- This part carries torque from a tilt drive's output shaft up to a payload plate, under water. 100 a year.
- Datum: the tilt axis, and a plane 1 mm outside the housing's end cap. "Inward" is toward the housing.
- Shaft: Ø29.97, its end 1.5 mm outward of the datum plane. It has four M6 threads on a 20 mm circle, and three Ø4 dowels on a 21 mm circle that stand out 4.5 mm: above, below and to one side.
- Plate: underside 86 mm above the axis. It has two rows of five M5 holes at 26 mm pitch, 12 and 32 mm inward, and two slip holes for Ø4 dowels, 130 mm apart and 22 mm inward. These dowels are pressed into this part.
- Housing: Ø126 round the tilt axis, inward of the cap.
- Hub cap: Ø37, on this part's outer face at the axis, under the heads of the four M6 screws. A Ø7.9 spigot 2 mm long centres it.
- Loads: 48 N m about the axis. In a 3 g jolt, up to 44 N m bends the part sideways.
- The far end of the plate runs in a plain bush, which must stay in line with the shaft.
- It also carries a Ø16 zinc anode on an M4 screw.

Two faces at right angles have to be joined: the shaft's end and the plate's underside. I mill the cheek in one piece from thick 6061-T6 plate and hard anodise it, which avoids a bolted or welded corner.

The web is 8 mm thick. It widens from a 58 mm radius round the axis to 160 mm at the plate, and its foot runs 40 mm inward to take both rows of screws. The foot is 6 mm thick. If this cheek took the whole 44 N m, the section through five Ø5.5 holes would see 44,000/(132.5 × 6²/6) = 55 MPa.

At the axis a Ø40 boss brings the thickness to 16 mm round the M6 holes. A pilot 1.5 mm deep centres the shaft.

The dowel holes at shaft and foot keep to a Ø0.02 mm zone, because they line the far bush up with the drive.

Anodised all over, the part would fail in two ways, so I keep the coat off the anode's seat and the dowel holes. The coat insulates, and the zinc would have no sure contact with the cheek: a Ø17 mm seat round the M4 thread, and the thread itself, are masked. That leaves 0.5 mm all round the anode for its play on the screw. The coat also takes 0.04 mm off a bore, which would leave the Ø4.03 holes for the shaft's dowels at 3.99 mm, too small for the pins: all five dowel holes are plugged before anodising. The sea can reach their bare walls, so the pins are set in isolating paste, which is kept off the anode's seat, and the zinc protects the metal round them.

The part in CadQuery (millimetres):

```python
"""Drive cheek. The origin lies on the tilt axis in the datum plane; z runs outward along the axis, y up to the plate."""

import math
import cadquery as cq

PLATE_RISE = 93  # tilt axis to payload face
BARREL_HALF = 84
CAP_BOSS_L = 19
CAP_FLANGE_T = 8
RUNNING_GAP = 1  # between the housing's cap and the cheek that turns against it
CHEEK_T, CHEEK_R, CHEEK_TOP_W = 8, 58, 160
FOOT_T, FOOT_L, FOOT_BLEND = 6, 40, 3
HUB_D, HUB_L, HUB_BLEND = 40, 8, 1.5
PLATE_T = 7
FOOT_ROWS, FOOT_PITCH, FOOT_SCREWS = (80, 100), 26, 5
COAT_GROWTH = 0.04  # what hard anodising takes off a bore's diameter: the pilot is wet, so it is coated too
CHEEK_ANODE_Y = 45
DOWEL_SEAT = 5.5
LONG_DOWEL_L = 10
DOWEL_SLIP = 0.03
JOURNAL_D, PILOT_DEPTH, OUTPUT_PCD, OUTPUT_DOWEL_PCD, OUTPUT_DOWEL_D = 30, 1.5, 20, 21, 4
CAP_FACE_X = BARREL_HALF + CAP_FLANGE_T + CAP_BOSS_L
CHEEK_X, CHEEK_TOP = CAP_FACE_X + RUNNING_GAP, PLATE_RISE - PLATE_T
CLEARANCE = {2: 2.4, 2.5: 2.9, 3: 3.4, 4: 4.5, 5: 5.5, 6: 6.6}
DRILL_POINT = 140

PILOT_D = JOURNAL_D + COAT_GROWTH
OUTPUT_DOWEL_R = OUTPUT_DOWEL_PCD / 2
OUTPUT_DOWEL_SPOTS = [(0, OUTPUT_DOWEL_R), (OUTPUT_DOWEL_R, 0), (0, -OUTPUT_DOWEL_R)]  # in three of the four gaps between the screws: the cheek fits one way only
OUTPUT_DOWEL_DEPTH = LONG_DOWEL_L - DOWEL_SEAT + 0.2
HUB_FACE = CHEEK_T + HUB_L
FOOT_SPOTS = [(k - (FOOT_SCREWS - 1) / 2) * FOOT_PITCH for k in range(FOOT_SCREWS)]
FOOT_DOWEL_X, FOOT_DOWEL_Y = sum(FOOT_ROWS) / 2, FOOT_SPOTS[-1] + FOOT_PITCH / 2
CHEEK_LEAN = math.acos(CHEEK_R / math.hypot(CHEEK_TOP_W / 2, CHEEK_TOP)) - math.atan2(CHEEK_TOP, CHEEK_TOP_W / 2)
DRIVE_PILOT_D = 8  # centres the drive hub cap


def reamed_blind(d, depth, play=0):
    """A reamed blind hole with its drill point, running up from the origin."""
    drill_r, drill_depth = (d - 0.2) / 2, depth + 0.6
    ream_r = (d + play) / 2
    tip = drill_depth + drill_r / math.tan(math.radians(DRILL_POINT / 2))
    return (
        cq.Workplane("XZ")
        .polyline([(0, 0), (ream_r, 0), (ream_r, depth), (drill_r, depth), (drill_r, drill_depth), (0, tip)])
        .close()
        .revolve(360, (0, 0), (0, 1))
    )


def cheek_blank():
    x, y = CHEEK_R * math.cos(CHEEK_LEAN), -CHEEK_R * math.sin(CHEEK_LEAN)
    under_foot = cq.Workplane("XY").box(CHEEK_TOP_W, CHEEK_TOP + CHEEK_R, FOOT_L).translate(
        (0, CHEEK_TOP - FOOT_T - (CHEEK_TOP + CHEEK_R) / 2, -FOOT_L / 2)
    )
    cheek = (
        cq.Workplane("XY", origin=(0, 0, -FOOT_L))
        .moveTo(x, y)
        .lineTo(CHEEK_TOP_W / 2, CHEEK_TOP)
        .lineTo(-CHEEK_TOP_W / 2, CHEEK_TOP)
        .lineTo(-x, y)
        .threePointArc((0, -CHEEK_R), (x, y))
        .close()
        .extrude(FOOT_L + CHEEK_T)
        .cut(under_foot)
    )
    cheek = cheek.edges("|X").edges(cq.selectors.NearestToPointSelector((0, CHEEK_TOP - FOOT_T, 0))).fillet(FOOT_BLEND)
    cheek = cheek.union(cq.Workplane("XY").circle(HUB_D / 2).extrude(HUB_FACE))
    cheek = cheek.edges("%CIRCLE").edges(cq.selectors.NearestToPointSelector((0, 0, CHEEK_T))).fillet(HUB_BLEND)
    cheek = cheek.edges(">Z").chamfer(1)

    # plate screws, and the dowels that line the bush up with the drive
    return (
        cheek.copyWorkplane(cq.Workplane("ZX", origin=(0, CHEEK_TOP, 0)))
        .pushPoints([(row - CHEEK_X, x) for row in FOOT_ROWS for x in FOOT_SPOTS])
        .hole(CLEARANCE[5], FOOT_T)
        .copyWorkplane(cq.Workplane("ZX", origin=(0, CHEEK_TOP, 0)))
        .pushPoints([(FOOT_DOWEL_X - CHEEK_X, s * FOOT_DOWEL_Y) for s in (-1, 1)])
        .hole(OUTPUT_DOWEL_D, FOOT_T)
    )


pilot = (
    cq.Workplane("XZ")
    .polyline([(0, 0), (PILOT_D / 2 + 0.3, 0), (PILOT_D / 2, 0.3), (PILOT_D / 2, PILOT_DEPTH), (0, PILOT_DEPTH)])
    .close()
    .revolve(360, (0, 0), (0, 1))
)
hub_face = cq.Workplane("XY", origin=(0, 0, HUB_FACE))

cheek = (
    cheek_blank()
    .cut(pilot)
    .copyWorkplane(hub_face)
    .hole(DRIVE_PILOT_D)
    .copyWorkplane(hub_face)
    .polarArray(OUTPUT_PCD / 2, 45, 360, 4)
    .hole(CLEARANCE[6])
)

# output dowels: plugged before anodising, as are the foot's
output_dowel = reamed_blind(OUTPUT_DOWEL_D, OUTPUT_DOWEL_DEPTH, play=DOWEL_SLIP)
for x, y in OUTPUT_DOWEL_SPOTS:
    cheek = cheek.cut(output_dowel.translate((x, y, PILOT_DEPTH)))

# anode: the thread, and a seat of 17 mm diameter round it, are masked from the coat
cheek = cheek.copyWorkplane(hub_face).pushPoints([(0, CHEEK_ANODE_Y)]).hole(4)

result = cheek
```
